This is the right-hand wall of a sheet box that keeps a generator engine's hot air out of the rest of the bay, and the box is lowered over the engine after the engine has been wired. From the box's outer rear edge and the floor, the wall meets a rear sheet at 0, a front sheet at 535 mm and a roof whose top is 538.5 mm up, all welded to it; outside it, the floor has M6 nuts at 57.5 and 477.5 mm, 17 mm out from the wall's inner face. Two 9 mm starter leads, already connected, cross it side by side at 247.5 mm and 75 mm up, where a slit grommet for a 32 mm hole seals them. It bears only its share of the box's weight, in warm, shaking air, and the yearly need is 150.

Little force reaches this wall, so 1.5 mm DC01 is enough. It folds cleanly and welds to the other sheets along three edges. The fourth edge is bent outward at 3 mm inside radius into a foot 28 mm wide. Its two 6.6 mm holes lie over the floor's nuts, where a spanner reaches them from outside the box.

The leads decide the rest. A closed hole would mean disconnecting the starter each time the box comes off. I cut a 32 mm hole for the grommet and run a 26 mm slot from it down through wall and foot. The wall then drops past both leads, which together are 20 mm wide, and the grommet is pushed in afterwards. Being narrower than the hole, the slot leaves shoulders that keep the grommet up.

The grommet shuts only the hole, though: the slot below it, 26 mm wide and 59 mm high, would leave about 15 cm² for hot air to pass into the bay. So the wall has two 8.7 mm holes for M6 clinch nuts, 25 mm to either side of the slot's middle and 30 mm up, and the nuts are pressed in from inside. They hold a 1.5 mm plate on the wall's outer face, which I ask of the box's designer: 70 mm wide, from 5 to 62 mm up, with two 6.6 mm holes over the nuts and a tongue 25 mm wide down to the floor. Its top edge is hollowed to 19.5 mm radius round the grommet's 38 mm rim, for a straight edge below the rim would leave the slot's upper corners open. With 0.5 mm of play at rim and tongue, about 0.2 cm² stays open. Two M6 x 10 bolts, set with medium thread-locking adhesive against the shaking, fix the plate, and it comes off before the box is lifted.

CAD program (CadQuery, mm):

```python
"""Right canopy end. x and y are the machine's y (forward) and z (up): the box's outer rear edge lies at x = 2002.5, the floor at y = 588. z runs outward from the wall's inner face."""

import cadquery as cq

DECK_Z = 585  # top of the deck frame
DECK_T = 3  # floor plate
FLOOR_Z = DECK_Z + DECK_T
SKIN, SKIN_R = 1.5, 3
GENSET_Y = 2270
BUFFER_H = 30
CANOPY_Y, CANOPY_H, CANOPY_FOOT = (2004, 2536), 537, 28  # inner faces of the engine's hot-air box
SIDES = (1, -1)
CLEAR = {3: 3.4, 4: 4.5, 5: 5.5, 6: 6.6, 8: 9, 10: 11, 12: 13.5, 16: 17.5, 20: 22}  # ISO 273

CANOPY_EARS = [(sum(CANOPY_Y) / 2 + end * 210, CANOPY_FOOT - 11) for end in SIDES]
LARGE_GROMMET_HOLE = 32
CLINCH_HOLE = 8.7  # for M6 clinch nuts
STARTER_LEADS = [(GENSET_Y + y, FLOOR_Z + BUFFER_H + 45) for y in (0, -40)]  # y and z of the starter's studs
STARTER_WAY = tuple((a + b) / 2 for a, b in zip(*STARTER_LEADS))  # both leads pass the right wall here
SLOT_COVER_NUTS = [(STARTER_WAY[0] + side * 25, FLOOR_Z + 30) for side in SIDES]  # for the plate that shuts the slot below the grommet


def lead_way(point, hole, depth):
    """A grommet's hole, and a slot to it from below that the lead passes."""
    drop = point[1] - DECK_Z
    slot = cq.Workplane("XY").center(point[0], point[1] - drop / 2).rect(hole - 6, drop).extrude(depth)
    return cq.Workplane("XY").center(*point).circle(hole / 2).extrude(depth).union(slot)


def canopy_end():
    """The wall without its lead slot, its foot folded outward, toward +z."""
    y0, y1, low, top = CANOPY_Y[0] - SKIN, CANOPY_Y[1] + SKIN, FLOOR_Z + SKIN, FLOOR_Z + CANOPY_H + SKIN
    sheet = (
        cq.Workplane("YZ", origin=(y0, 0, 0))
        .polyline([(FLOOR_Z, 0), (top, 0), (top, SKIN), (low, SKIN), (low, CANOPY_FOOT), (FLOOR_Z, CANOPY_FOOT)])
        .close()
        .extrude(y1 - y0)
    )
    sheet = sheet.edges(cq.selectors.NearestToPointSelector(((y0 + y1) / 2, low, SKIN))).fillet(SKIN_R)
    sheet = sheet.edges("|X and <Y and <Z").fillet(SKIN_R + SKIN)
    ears = cq.Workplane("XZ", origin=(0, FLOOR_Z, 0)).pushPoints(CANOPY_EARS).circle(CLEAR[6] / 2).extrude(-SKIN)
    return sheet.cut(ears)


wall = (
    canopy_end()
    .cut(lead_way(STARTER_WAY, LARGE_GROMMET_HOLE, CANOPY_FOOT))
    .cut(cq.Workplane("XY").pushPoints(SLOT_COVER_NUTS).circle(CLINCH_HOLE / 2).extrude(SKIN))
)

result = wall
```
